Between a transformer's earthed ring core and its secondary winding we need insulation. The core is 310 mm outside, 160 mm in the bore and 67 mm high, with sharp edges. Two steel bands, 16 mm wide and 0.5 mm thick, run round its rim, centred 20 mm either side of mid-height.

An earth lead leaves the rim at 42° from the ring's reference axis, 3.5 mm below mid-height, in a 4.5 mm sleeve. The secondary is enamelled wire, laid directly on your part: 4.75 mm thick on rim and faces. Its turns part round the sleeve, and 8 mm of solid insulation must fill the space between sleeve and copper.

Core and secondary must withstand a 4 kV impulse. The winding may reach 127 °C. Quantity: 2000 a year.

Enamelled wire pulled over a sharp steel edge would be cut, so the core first gets a cushion all round. Polyester tape, lapped through the eye, follows the closed ring without a mould and stands 130 °C, just above the 127 °C expected.

The build is 1.5 mm on every side, and its outer corners are rounded to the same 1.5 mm, over which the wire can bend. Over the steel bands 1 mm remains. There the impulse gives 4 kV / 1 mm = 4 kV/mm, which polyester film bears easily.

Round the earth lead the wrap carries a pad of aramid paper, as thick as the winding beside it. It is 20.5 mm wide: the 4.5 mm sleeve and 8 mm on each side. It narrows to 4 mm toward the rim's lower edge and, across the upper face, toward the eye, so that the parted turns can close up again. A 4.5 mm hole passes the sleeve.

The model, in OpenSCAD:

```openscad
// Core wrap.

$fn = 96;
RING_FN = 240;  // facets round the ring
FILLET_FN = 48;
eps = 0.01;

CORE_OD = 310;
CORE_ID = 160;
CORE_H = 67;
CORE_BAND = [CORE_OD + 1, CORE_OD, 16];  // outside, bore and width
CORE_BANDS = [for (z = [-20, 20]) z - CORE_BAND[2] / 2];
WINDING_BUILD = [7.1, 4.75, 4.75];  // three layers of the enamelled wire in the eye, two on the rim and on each face
LAYERS = [  // build in the eye, on the rim and on each face, from the core outward
    [1.5, 1.5, 1.5],  // core wrap
    WINDING_BUILD,    // secondary
];
SLEEVE = [4.5, 3.5, 20];  // outside, bore and length, on the leads of the core
LEAD_ANGLE = 42;  // where the core's lead leaves the rim
LEAD_Z = -3.5;
MARGIN = 8;  // of solid insulation between a sleeve and the copper of another circuit
PARTING_R = CORE_ID / 2 + 10;  // where the parted turns meet again on the face
PARTING_TIP = 2;  // half the gap that is left where they meet

// Build of the first count layers: k = 0 in the eye, 1 on the rim, 2 on each face
function build(count, k) = count == 0 ? 0 : LAYERS[count - 1][k] + build(count - 1, k);

RING_R = CORE_OD / 2 + build(len(LAYERS), 1);
RING_HALF = CORE_H / 2 + build(len(LAYERS), 2);

// Section of the core with its first count layers
module ring_section(count) {
    inner = CORE_ID / 2 - build(count, 0);
    outer = CORE_OD / 2 + build(count, 1);
    half = CORE_H / 2 + build(count, 2);
    fillet = build(count, 2);
    offset(r = fillet, $fn = FILLET_FN)
        translate([inner + fillet, fillet - half])
            square([outer - inner - 2 * fillet, 2 * (half - fillet)]);
}

// The core with its first count layers, all round
module ring(count) {
    rotate_extrude($fn = RING_FN) ring_section(count);
}

// The gap that turns leave round a foreign lead on the rim, at +x. They meet again at the rim's lower edge, and toward the eye on the upper face
module parting(sleeve) {
    side = sleeve[0] / 2 + MARGIN;
    top = RING_HALF + 1;
    intersection() {
        linear_extrude(2 * top, center = true)
            polygon([
                [RING_R + 1, side], [CORE_OD / 2 - 1, side], [PARTING_R, PARTING_TIP],
                [PARTING_R, -PARTING_TIP], [CORE_OD / 2 - 1, -side], [RING_R + 1, -side],
            ]);
        rotate([90, 0, 90])
            linear_extrude(RING_R + 2)
                polygon([
                    [PARTING_TIP, PARTING_TIP - CORE_H / 2], [side, -MARGIN], [side, top],
                    [-side, top], [-side, -MARGIN], [-PARTING_TIP, PARTING_TIP - CORE_H / 2],
                ]);
    }
}

// Patch of aramid paper that fills that wedge; the tape under the copper layer is built up with it
module margin_pad() {
    intersection() {
        ring(2);
        rotate([0, 0, LEAD_ANGLE]) parting(SLEEVE);
    }
}

module flat_ring(outside, inside, t) {
    linear_extrude(t)
        difference() {
            circle(d = outside, $fn = RING_FN);
            circle(d = inside, $fn = RING_FN);
        }
}

difference() {
    union() {
        ring(1);
        margin_pad();
    }

    // the core
    ring(0);

    // the core's lead in its sleeve
    rotate([0, 0, LEAD_ANGLE])
        translate([CORE_OD / 2 - 1, 0, LEAD_Z])
            rotate([0, 90, 0])
                cylinder(d = SLEEVE[0], h = RING_R - CORE_OD / 2 + 2);

    // the bands round the core
    for (z = CORE_BANDS)
        translate([0, 0, z])
            flat_ring(CORE_BAND[0], CORE_BAND[1] - 2 * eps, CORE_BAND[2]);
}
```
